A butt hinge needs its moving half: the plate that is let into the door's edge and turns about the pin.

Requirements, measured along the pin from one end of the hinge:
- Fit a square-cornered mortise 101.6 mm long and 3 mm deep. Inner face 0.8 mm from the pin's axis, free edge 38.1 mm.
- Pass between the frame half's knuckles, 12 mm across, at 0 to 17.8, 43.6 to 58.0 and 83.8 to 101.6 mm, through at least 180 degrees.
- Hold four bearing units, one on each side of both gaps. Each is 12 mm across and 5.6 mm long, with a sleeve 8.019 to 8.034 mm across and 6 mm long to be pressed in. Leave 0.2 mm of total end play.
- Take 5 mm wood screws with 90 degree heads.
- Bear 600 N along the pin, and 150 N square to the plate at the screws.
- Look like solid brushed yellow-gold metal; 30,000 a year.

Each gap between frame knuckles is 25.8 mm. Two units and the play take 11.4 mm, so my two knuckles are 14.4 mm long. Two 6 mm sleeves fit in each, with 2.4 mm between them.

The bore is 8 mm, reamed right through to H7, so that every sleeve is at least 0.004 mm tight. In a 12 mm barrel this leaves a 2 mm wall.

I cut the leaf from an extruded and drawn brass profile, CW617N, with barrel and plate in one piece and 0.5 mm blends between them. Three notches are milled to 7 mm from the axis, 1 mm clear of the frame's knuckles.

Strength is decided at the two necks, 28.8 mm wide together. With the barrel taken as locked, 150 N acts 18.4 mm away and gives 64 MPa, under half of what soft extruded brass bears. Four countersunk holes, 5.7 mm, stand in two staggered rows.

CAD program (OpenSCAD, mm):

```openscad
// Door leaf. The pin's axis is x, with x = 0 at mid-length, 50.8 mm from either end; the plate reaches toward -y.

$fn = 96;

HEIGHT = 101.6;         // fits a 4 in square-cornered mortise
REACH = 38.1;           // axis to free edge: 3 in wide when open
LEAF_T = 3;
LEAF_GAP = 1.6;         // between parallel leaves
BARREL_D = 12;
KNUCKLE_L = 14.4;       // the three inner knuckles
BEARING_ROOM = 5.7;
NOTCH = 7;              // axis to the edge that passes the other leaf's knuckles
ROOT_R = 0.5;           // blends of knuckle and leaf
HOLE_D = 5.7;
HOLE_ROWS = [[38.5, 17.5], [13.5, 9]];      // from the middle, from the free edge
SINK_D = 10;            // takes the 90 degree head of a 5 mm wood screw
SEAT_D = 8;             // through the door leaf's knuckles, for the bearing units' sleeves
FACE = LEAF_GAP / 2;
PITCH = KNUCKLE_L + BEARING_ROOM;
DOOR_KNUCKLES = [for (s = [-1, 1]) [s * PITCH, KNUCKLE_L]];     // middle, length
HOLES = [for (s = [-1, 1], row = HOLE_ROWS) [s * row[0], row[1] - REACH]];
EPS = 0.01;

// barrel and leaf, blended along the two root edges
module barrel_and_leaf() {
    rotate([90, 0, 90])
        linear_extrude(height = HEIGHT, center = true)
            offset(r = -ROOT_R) offset(delta = ROOT_R) {
                circle(d = BARREL_D);
                translate([-REACH, FACE]) square([REACH, LEAF_T]);
            }
}

// room for the other leaf's knuckles
module notches() {
    difference() {
        cube([HEIGHT + 2 * EPS, 2 * NOTCH, 2 * BARREL_D], center = true);
        for (k = DOOR_KNUCKLES)
            translate([k[0], 0, 0])
                cube([k[1], 2 * NOTCH + 2 * EPS, 2 * BARREL_D + 2 * EPS], center = true);
    }
}

module bore() {
    rotate([0, 90, 0])
        cylinder(d = SEAT_D, h = HEIGHT + 2 * EPS, center = true);
}

// screw hole, sunk from the face towards the other leaf
module screw_hole() {
    translate([0, 0, FACE - EPS]) {
        cylinder(d = HOLE_D, h = LEAF_T + 2 * EPS);
        cylinder(d1 = SINK_D + 2 * EPS, d2 = 0, h = SINK_D / 2 + EPS);
    }
}

difference() {
    barrel_and_leaf();
    notches();
    bore();
    for (p = HOLES)
        translate(p) screw_hole();
}
```
